This part joins two small servos in a robot's wrist: the first pitches it, the second is carried on it.

- Datum: pitch axis (x), middle of the first servo; z toward the hand.
- Horn on the right: face at x 19, boss 8 × 1.5, four M2 threads on a 16 circle.
- Left: flanged bearing 6 × 10 × 3, flange 11.2, on a pin that stands on the first servo's holder at x -22 and has its head from x -27.5 outward.
- Second servo: end face at z 36.75, with four M2.5 threads, 5 deep, at x ±8 and 6 to either side of the middle plane.
- Pitch ±105°. At its ends, the first servo and its holder reach up to 26 from the axis toward this part.
- Load: hand and spear, 0.7 N m; servo's peak 3.3 N m.
- It sits 0.85 m out on the arm, so mass counts. Damp. 40 a year.

At 0.85 m, 10 g costs the shoulder 0.08 N m, so the fork is a U of 2 mm aluminium, laser-cut, folded and anodised. A bracket on the horn alone would be lighter still, but would hang the hand on the servo's small bearing.

- The right leg lies on the horn at x 19. A hole of 8.1 centres it on the boss, and four M2 screws drive it.
- The left leg's inner face is at x -24.5, 2.5 off the first servo's holder. The bearing sits in a 9.99 bore and floats along its pin. A laser cannot hold that fit, so it cuts the bore to 9.7, and a reamer finishes it after folding and anodising.
- All the torque passes through the right leg. Above the horn's screws it is 24 wide: 3,300 / (2 × 24² / 6) = 17 MPa at the servo's peak.
- The web's outer face, at 36.75, carries the second servo on four screws from inside. Their heads end 33 from the axis, so the first servo passes with 7 to spare at full pitch.
- Legs of constant width end in a 12 mm radius round the axis.

The model, in FreeCAD:

```python
"""Wrist fork."""

import math
import FreeCAD as App
import Part
from FreeCAD import Vector

CLEAR = {2: 2.4, 2.5: 2.9, 3: 3.4, 4: 4.5, 5: 5.5, 6: 6.6, 8: 9}
SEAT = 0.01  # the interference of a bearing in its metal seat
PLAY = 0.5  # the first servo's play in its holder
horn_h, horn_boss, horn_pcd, horn_screws, horn_thread = 2, 8, 16, 4, 2
boss_play = 0.1
small_l = 46.5
small_d = 34
small_nose = 11.25
small_tail = small_l - small_nose
small_end_holes = [(x, z) for x in (-8, 8) for z in (-6, 6)]
horn_face = small_d / 2 + horn_h
small_idler_gap = 2.5
back_spacer = 2.5
sheet_t = 2
small_idler = (6, 10, 3, 11.2, 0.6)
yaw_out = 72
wrist_base, wrist_half = yaw_out - small_tail, 12
seat_gap = back_spacer + PLAY
seat_left = small_d / 2 + seat_gap + sheet_t
wrist_left = seat_left + small_idler_gap
X = Vector(1, 0, 0)
Z = Vector(0, 0, 1)


def polar(r, angle):
    return r * math.cos(math.radians(angle)), r * math.sin(math.radians(angle))


def bolt_circle(d, count=4, start=45):
    return [polar(d / 2, start + 360 * k / count) for k in range(count)]


def drill(d, depth, mouths, way):
    """Holes from each mouth, along way."""
    return [Part.makeCylinder(d / 2, depth, m, way) for m in mouths]


def block(x0, x1, half, bottom, top, r):
    """A block with its two top edges along y rounded."""
    box = Part.makeBox(x1 - x0, 2 * half, top - bottom, Vector(x0, -half, bottom))
    edges = [e for e in box.Edges if e.CenterOfMass.z > top - 0.01 and e.BoundBox.YLength > half]
    return box.makeFillet(r, edges)


def fork(left, right, base, half, t, r):
    """A U that is screwed to a servo's horn at +x and takes the idler bearing at -x; left and right are its inner faces."""
    outer = block(-left - t, right + t, half + 1, -half - 1, base, r + t)
    inner = block(-left, right, half + 2, -half - 2, base - t, r)

    # the legs' outline, seen along x
    x = -left - t - 1
    a, b = Vector(x, half, 0), Vector(x, half, base + 1)
    c, d = Vector(x, -half, base + 1), Vector(x, -half, 0)
    outline = Part.Wire([
        Part.LineSegment(a, b).toShape(),
        Part.LineSegment(b, c).toShape(),
        Part.LineSegment(c, d).toShape(),
        Part.Arc(d, Vector(x, 0, -half), a).toShape(),
    ])
    side = Part.Face(outline).extrude(X * (left + right + 2 * t + 2))
    return outer.common(side).cut(inner)


part = fork(wrist_left, horn_face, wrist_base, wrist_half, sheet_t, sheet_t)

horn_spots = [Vector(horn_face, y, z) for y, z in bolt_circle(horn_pcd, horn_screws)]
end_spots = [Vector(x, y, wrist_base) for x, y in small_end_holes]
holes = drill(horn_boss + boss_play, sheet_t, [Vector(horn_face, 0, 0)], X)
holes += drill(CLEAR[horn_thread], sheet_t, horn_spots, X)
holes += drill(small_idler[1] - SEAT, sheet_t, [Vector(-wrist_left, 0, 0)], -X)
holes += drill(CLEAR[2.5], sheet_t, end_spots, -Z)

result = part.cut(holes)
Part.show(result)
```
